A 371 t gas turbine travels and runs on four legs. Please design the front one on the near side, which joins the cold inlet casing to the shipping frame and doesn't move.

Measure from the axis of the casing's locating pin, at the casing's upright pad. The pad is 420 mm long and reaches from 195 mm below the pin to 185 mm above it. Its socket takes a 140.06 mm pin, which also passes through the leg. Four M36 threads lie at (-110, +95), (+140, +105), (+140, -105) and (-140, -115), given as forward and up. The frame's level steel pad lies 1,015 mm below the pin. It runs from 1,150 mm behind the pin to 200 mm ahead, and well past the casing pad on both sides.

Worst load is 1.5 MN straight down, in carriage. A cylinder stand begins 240 mm out from the casing pad. The leg travels in the open. We need 12 a year.

The leg must take 1.5 MN from a pin on an upright face down to a level pad. I cut it from 200 mm S355 plate, which can be welded to the frame's pad, then mill the pocket and bores and paint it.

The head stays solid. Its 140 mm bore grips the pin by 0.06 mm and sees 1.5 MN / (140 x 200) = 54 MPa on average. The four bolts pass through 39 mm holes, so the pin carries the weight and the bolts only clamp.

Below the head a pocket 130 mm deep saves weight. It leaves a 70 mm web and 60 mm side walls. It opens outward, so the web lies on the casing's side, where the load comes in. The smallest section is 380 x 200 - 260 x 130 = 42,200 mm², or 36 MPa in plain compression. That leaves a reserve for bending, since the pin stands 80 mm ahead of the column's middle. At least 65 mm of metal remains between the pocket and the pin.

The model, in FreeCAD:

```python
"""Front leg near.

x runs forward, and z up from the floor. The axis of the casing's pin, from which the brief measures, lies at x 4310, z 1915.
The casing's pad is at y -1600, and -y points outward.
"""

import FreeCAD as App
import Part
from FreeCAD import Vector

CLEARANCE = 39  # ISO 273 medium, M36
PEDESTAL_Z = 700
TOP_T = 145
LEG_SOLE_T = 55
LEG_Z = PEDESTAL_Z + TOP_T + LEG_SOLE_T
LEG_PIN_D = 140
FRONT_LEG_Y, FRONT_LEG_T, FRONT_LEG_POCKET_DEPTH, FRONT_PIN = -1800, 200, 130, (4310, 1915)
FRONT_LEG = [(4040, LEG_Z), (4420, LEG_Z), (4420, 1150), (4530, 1325), (4530, 2100), (4200, 2100), (3930, 1735), (4040, 1655)]
FRONT_LEG_POCKET = [(4100, 970, 30), (4360, 970, 30), (4360, 1170), (4470, 1345, 30), (4470, 1680, 30), (4310, 1780, 30), (4100, 1615, 30)]
LEG_BOLTS = [(4200, 2010), (4450, 2020), (4450, 1810), (4170, 1800)]


def prism(points, depth):
    """A closed outline, extruded inward; a third number rounds that corner."""
    corners = [Vector(p[0], FRONT_LEG_Y, p[1]) for p in points]
    solid = Part.Face(Part.makePolygon(corners + corners[:1])).extrude(Vector(0, depth, 0))
    for u, v, r in (p for p in points if len(p) == 3):
        middle = Vector(u, FRONT_LEG_Y + depth / 2, v)
        solid = solid.makeFillet(r, [e for e in solid.Edges if e.CenterOfMass.distanceToPoint(middle) < 0.01])
    return solid


def hole(x, z, d):
    return Part.makeCylinder(d / 2, FRONT_LEG_T, Vector(x, FRONT_LEG_Y, z), Vector(0, 1, 0))


leg = prism(FRONT_LEG, FRONT_LEG_T)
leg = leg.cut(prism(FRONT_LEG_POCKET, FRONT_LEG_POCKET_DEPTH))
leg = leg.cut([hole(x, z, CLEARANCE) for x, z in LEG_BOLTS] + [hole(*FRONT_PIN, LEG_PIN_D)])

result = leg
Part.show(result)
```
